- Carries control electronics in the base of a mobile robot, as one unit that is assembled on the bench.
- Datum: robot's centre; z 0 on the chassis seats. Sizes in mm.
- Seats, with M5 threads: (0, 70), (-150, 238), (18, 238), (182, 150). Ribs lie 5 below them.
- Circuit board, 3.2 holes: x 17 and 167, y 85 and 179.
- Servo driver, 380 g, 4.5 holes: (-182, 108), (-48, 108).
- Safety controller, 220 g, 4.5 holes: (63, 222), (177, 222).
- Two cable shelves, 4.5 holes: x ±77 and ±177, y 67.
- Room: x ±204, y 45 to 280. A gearmotor hangs 17 above the seats near (0, 240).
- Vibration from floor joints.
- 400 a year.

Twelve fixing points on one flat level suggest a plain plate. Over the ribs only 5 mm is free underneath, so nuts could not be held there once the tray is in. The plate is therefore 6 mm aluminium, thick enough to take M3 and M4 threads directly.

It is laser cut to 390 x 192 mm with 8 mm corners, then drilled and tapped, as holes of 2.5 and 3.3 mm are too narrow to laser cut cleanly through 6 mm: four M3 for the board, and eight M4 for the driver, the safety controller and the shelves. Four 5.5 mm holes take the screws into the seats. No bend is needed, and the top stays 11 mm below the gearmotor.

At 1.2 kg the plate is heavier than folded sheet would be, but it needs no inserts and can be lifted in with everything mounted.

The model, in FreeCAD:

```python
"""Electronics tray."""

import FreeCAD as App
import Part
from FreeCAD import Vector

SMALL_DRIVER = (32, 120, 72)
SMALL_DRIVER_AT = (-115, 108)
LUG = 14
SAFETY = (45, 100, 64)
SAFETY_AT = (120, 222)
CONTROL_BOARD = (160, 104)
CONTROL_BOARD_AT = (92, 132)
TRAY_X, TRAY_Y, TRAY_T, TRAY_SCREWS = 195, (58, 250), 6, ((0, 70), (-150, 238), (18, 238), (182, 150))
SHELF_X = 127
SHELF_W = 136
SHELF_Y = (-40, 52)
SHELF_FOOT = 24
CLEAR = {3: 3.4, 4: 4.5, 5: 5.5, 6: 6.6, 8: 9, 10: 11}


def corners(width, length, at):
    return [(at[0] + i * width / 2, at[1] + j * length / 2) for i in (-1, 1) for j in (-1, 1)]


def drill(part, places, d):
    """Cuts like holes through the tray. The d of a tapped hole is its thread."""
    return part.cut([Part.makeCylinder(d / 2, TRAY_T + 2, Vector(x, y, -1)) for x, y in places])


SIDES = (1, -1)


def lug_places(size, at):
    """The two screws of a boxed unit that stands on lugs, with its length along x."""
    return [(at[0] + end * (size[1] + LUG) / 2, at[1]) for end in SIDES]


SHELF_HOLES = [(side * SHELF_X + end * (SHELF_W / 2 - 18), SHELF_Y[1] + SHELF_FOOT - 9) for side in SIDES for end in SIDES]
TRAY_UNIT_SEATS = lug_places(SMALL_DRIVER, SMALL_DRIVER_AT) + lug_places(SAFETY, SAFETY_AT)
TRAY_BOARD_TAPS = corners(CONTROL_BOARD[0] - 10, CONTROL_BOARD[1] - 10, CONTROL_BOARD_AT)
TRAY_DRIVER_TAPS = TRAY_UNIT_SEATS + SHELF_HOLES

tray = Part.makeBox(2 * TRAY_X, TRAY_Y[1] - TRAY_Y[0], TRAY_T, Vector(-TRAY_X, TRAY_Y[0], 0))
tray = tray.makeFillet(8, [e for e in tray.Edges if abs(e.CenterOfMass.z - TRAY_T / 2) < 0.01])
tray = drill(tray, TRAY_BOARD_TAPS, 3)
tray = drill(tray, TRAY_DRIVER_TAPS, 4)
tray = drill(tray, TRAY_SCREWS, CLEAR[5])

result = tray
Part.show(result)
```
